Two sheet-metal jaws of a rod-tip clip need a hinge pin. The outer jaw's lugs are 10.5 mm apart over their outside faces, the inner jaw's walls 8.2 mm apart inside. All four are 0.5 mm thick with 1.4 mm holes in line. A torsion spring with a 3.0 mm bore surrounds the pin between the walls. Spring and grip together load the pin with about 20 N.

The jaws swing by 28 degrees each time the clip is opened. The pin must not work its way out in either direction, and may turn or not as it likes. Beyond the lugs keep within 8.5 mm of the middle on either side, so that nothing stands out past the clip's head. It is fitted last, from one side, at a bench with hand presses. Expect rain and wet storage. 250,000 a year.

The pin goes in from one side, so it has a head at one end and is closed at the other after fitting. A cold-headed pin in C10C suits this: the head costs no extra piece, and the metal is soft enough to pinch.

At 1.3 mm it has 0.1 mm of play in the holes. If all 20 N fell in the middle of the 8.2 mm span, the bending moment would be 41 N mm and the stress 32 × 41 / (π × 1.3³) ≈ 190 MPa, which is safe.

The head is 2.3 mm across, with a cone underneath that centres itself in the lug's hole. The other end is pinched to 0.7 mm thick, which spreads it to about 2.4 mm, well over the 1.4 mm hole. Pinching needs only a hand press and no washer. The ends stand 6.4 and 7.6 mm from the middle. The pin is zinc-plated before fitting.

The part in CadQuery (millimetres):

```python
"""Pivot pin. Head up; the end below the lugs is pinched flat."""

import cadquery as cq

PIN_HOLE_D = 1.4
JAW_NECK_W = 10.5
PIN_D = 1.3
PIN_HEAD_D, PIN_CONE, PIN_RIM = 2.3, 0.8, 0.4
PIN_FLAT_T, PIN_FLAT_L, PIN_TAPER = 0.7, 2.3, 0.9
PIN_SEAT = JAW_NECK_W / 2 - PIN_CONE * (PIN_HOLE_D - PIN_D) / (PIN_HEAD_D - PIN_D)  # the head's cone seats in the lug
PIN_TOP = PIN_SEAT + PIN_CONE + PIN_RIM
PIN_HEAD = [(PIN_D / 2, PIN_SEAT), (PIN_HEAD_D / 2, PIN_SEAT + PIN_CONE), (PIN_HEAD_D / 2, PIN_TOP), (0, PIN_TOP)]

neck = -JAW_NECK_W / 2
pin = (
    cq.Workplane("XZ")
    .polyline([(0, neck), (PIN_D / 2, neck), *PIN_HEAD])
    .close()
    .revolve(360, (0, 0, 0), (0, 1, 0))
)
taper = (
    cq.Workplane("XY", origin=(0, 0, neck))
    .circle(PIN_D / 2)
    .workplane(offset=-PIN_TAPER)
    .ellipse(PIN_D**2 / PIN_FLAT_T / 2, PIN_FLAT_T / 2)
    .loft()
)
flat = (
    cq.Workplane("XY", origin=(0, 0, neck - PIN_TAPER))
    .ellipse(PIN_D**2 / PIN_FLAT_T / 2, PIN_FLAT_T / 2)
    .extrude(-(PIN_FLAT_L - PIN_TAPER))
)

result = pin.union(taper).union(flat)
```
